- Holds the round socket into which a load cell's lead is plugged, under the arm of a tensile tester.
- Datum: load axis at the arm's underside; x right, y rear, z up.
- Arm: M3 threads at x -21, y 29 and 43. The flat underside ends at y 48, where a ramp begins.
- Socket: M12 thread along x, at y 36, z -14, facing right, with the panel's outer face at x -7. A 15 mm flange lies behind the panel and a nut 14 mm across flats in front. Solder cups reach 9 mm behind the panel.
- The cell's guard, with its screw heads, reaches back to y 22.
- Load: plugging by hand, taken as 50 N along x.
- Laboratory air, in plain view. Make 300 a year.

A socket facing sideways under a flat arm asks for a small angle. It is cut by laser from 2.5 mm steel, bent once and powder coated.

- **Strength:** 50 N at 14 mm below the arm gives 700 N mm at the bend. Over 23 × 2.5² / 6 = 24 mm³ that is 29 MPa, far below yield.
- **Width:** 23 mm fits between guard and ramp, with 0.5 mm left before the ramp.
- **Bend:** its inside radius is 2.5 mm, so the panel is flat from 5 mm below the arm. The socket's flange starts at 6.5 mm and seats fully.
- **Socket hole:** 12.2 mm, drilled after bending. Its edge is only 2.9 mm from the bend, which would pull a finished hole out of round.
- **Legs:** both are 24 mm long. The upper one takes two M3 screws 14 mm behind the panel's outer face, clear of the solder cups. The lower one ends 2.5 mm below the flange.

The model, in build123d:

```python
"""Socket bracket. Hangs under the arm; the origin is the socket's middle on the outer face."""

from build123d import *

ARM_TOP = 698
ARM_T = 30
ARM_Z = ARM_TOP - ARM_T
SOCKET_Z = 654
SOCKET_HOLE = 12.2
SOCKET_PANEL = 2.5
SOCKET_BRACKET = (24, 10, 11.5)  # leg under the arm, length below the socket, half width
SOCKET_SCREWS = [(-14, -7), (-14, 7)]
HIGH = (Align.CENTER, Align.CENTER, Align.MAX)
UP = (0, 0, 1)
LEFT = (-1, 0, 0)
RIGHT = (1, 0, 0)
FRONT = (0, -1, 0)
CLEAR = {3: 3.4, 3.5: 3.9, 4: 4.5, 5: 5.5, 6: 6.6, 8: 9, 10: 11, 12: 13}  # ISO 273


def facing(way, points, across=None):
    """Places at the points whose z looks the given way, out of the face that is drilled or screwed."""
    return [Plane(origin=p, x_dir=across, z_dir=way).location for p in points]


def level(points, z, way=UP):
    return facing(way, [(x, y, z) for x, y in points], RIGHT)


def drill(places, diameter, depth):
    with Locations(*places):
        Cylinder(diameter / 2, depth, align=HIGH, mode=Mode.SUBTRACT)


def angle_section(plane, leg, other, thickness):
    """Sheet bent square, inside radius one thickness; the outer corner lies at the origin and the legs along +x and +y."""
    with BuildSketch(plane) as sketch:
        Polygon((0, 0), (leg, 0), (leg, thickness), (thickness, thickness), (thickness, other), (0, other), align=None)
        fillet(sketch.vertices().sort_by_distance((thickness, thickness))[0], thickness)
        fillet(sketch.vertices().sort_by_distance((0, 0))[0], 2 * thickness)
    return sketch.sketch


drop, (leg, below, half) = ARM_Z - SOCKET_Z, SOCKET_BRACKET
with BuildPart() as bracket:
    extrude(angle_section(Plane((0, 0, drop), LEFT, FRONT), leg, drop + below, SOCKET_PANEL), half, both=True)
    drill(facing(RIGHT, [(0, 0, 0)]), SOCKET_HOLE, SOCKET_PANEL)
    drill(level(SOCKET_SCREWS, drop), CLEAR[3], SOCKET_PANEL)

result = bracket.part
```
